At one end of an air-filled polishing drum, a rubber lip must be pressed onto an aluminium flange evenly enough to seal, whoever does the fitting. Taking the flange's flat face as zero, the lip (3 mm thick, ±0.15) lies on a ridge 1.5 mm high between radius 34 and 37, and its bead fills the space from there in to radius 32.5; rubber seals well at 15 to 30% squeeze and pushes back with up to 1,400 N. The part sits in a rubber well 75 mm across, round a 29.8 mm tube that ends at +16, and must also shut an O-ring recess 32.2 mm across in the flange. The flange offers four M4 threads, 10.5 mm deep, on a 44 mm circle. The drum turns at 3,800 rpm in a hand-held machine, and 3,000 of these parts are made a year.

Even squeeze should not depend on the fitter's feel, so the cap has a metal stop. A 56 mm spigot lands on the flange and holds the clamping face 3.8 mm above it. That leaves 2.3 mm for the lip, a 23% squeeze. Both faces are turned in one chucking, because their distance sets the seal.

I use 6061-T6 bar to keep the turning mass low. The rim is 74 mm across, 0.5 mm clear of the well on each side, and 2.7 mm thick. With 1,400 N acting 7.5 mm outside the spigot, its root sees about 49 MPa, far below yield.

The 30 mm bore centres the cap on the tube, and the spigot covers the O-ring's recess. At the screws the cap is 6.5 mm thick, enough to sink countersunk M4 heads 0.3 mm below the face. M4 x 14 screws then reach 7.8 mm into the flange. The rim's edges are rounded to 1 mm where rubber can touch them, and the finished cap is tumbled.

The part in build123d (millimetres):

```python
"""Plain end cap. A flat disc whose spigot stops on the flange at z = 0; its rim clamps lip and bead."""

from build123d import *

LIP = 3
BEAD_H = 1.5
SQUEEZE = 0.7
SEAT_D = 30
GLAND_CHAMFER = 0.2
DISC_D, EDGE_R, CORNER_R, CHAMFER = 74, 1, 0.5, 0.5
CAP_H, SPIGOT_D = 6.5, 56
HOLE_CIRCLE, SCREWS = 44, 4
SCREW_HEAD_D = 8.96
SCREW_SUNK = 0.3
SCREW_CLEAR_D = 4.5
RIDGE_H = BEAD_H
CLAMP_H = RIDGE_H + LIP - SQUEEZE
SINK_D = SCREW_HEAD_D + 2 * SCREW_SUNK
SCREW_PLACES = PolarLocations(HOLE_CIRCLE / 2, SCREWS, 180 / SCREWS).locations


def corners(sketch, *points):
    """The corners of a half section at the given (radius, height)."""
    return [sketch.vertices().sort_by_distance(point)[0] for point in points]


bore, spigot, rim = SEAT_D / 2, SPIGOT_D / 2, DISC_D / 2
with BuildPart() as cap:
    with BuildSketch(Plane.XZ) as section:
        Polygon((bore, 0), (spigot, 0), (spigot, CLAMP_H), (rim, CLAMP_H), (rim, CAP_H), (bore, CAP_H), align=None)
        chamfer(corners(section, (bore, CAP_H), (spigot, 0)), CHAMFER)
        chamfer(corners(section, (bore, 0)), GLAND_CHAMFER)
        fillet(corners(section, (rim, CLAMP_H), (rim, CAP_H)), EDGE_R)
        fillet(corners(section, (spigot, CLAMP_H)), CORNER_R)
    revolve(axis=Axis.Z)
    with Locations((0, 0, CAP_H)), Locations(SCREW_PLACES):
        CounterSinkHole(SCREW_CLEAR_D / 2, SINK_D / 2, counter_sink_angle=90)

result = cap.part
```
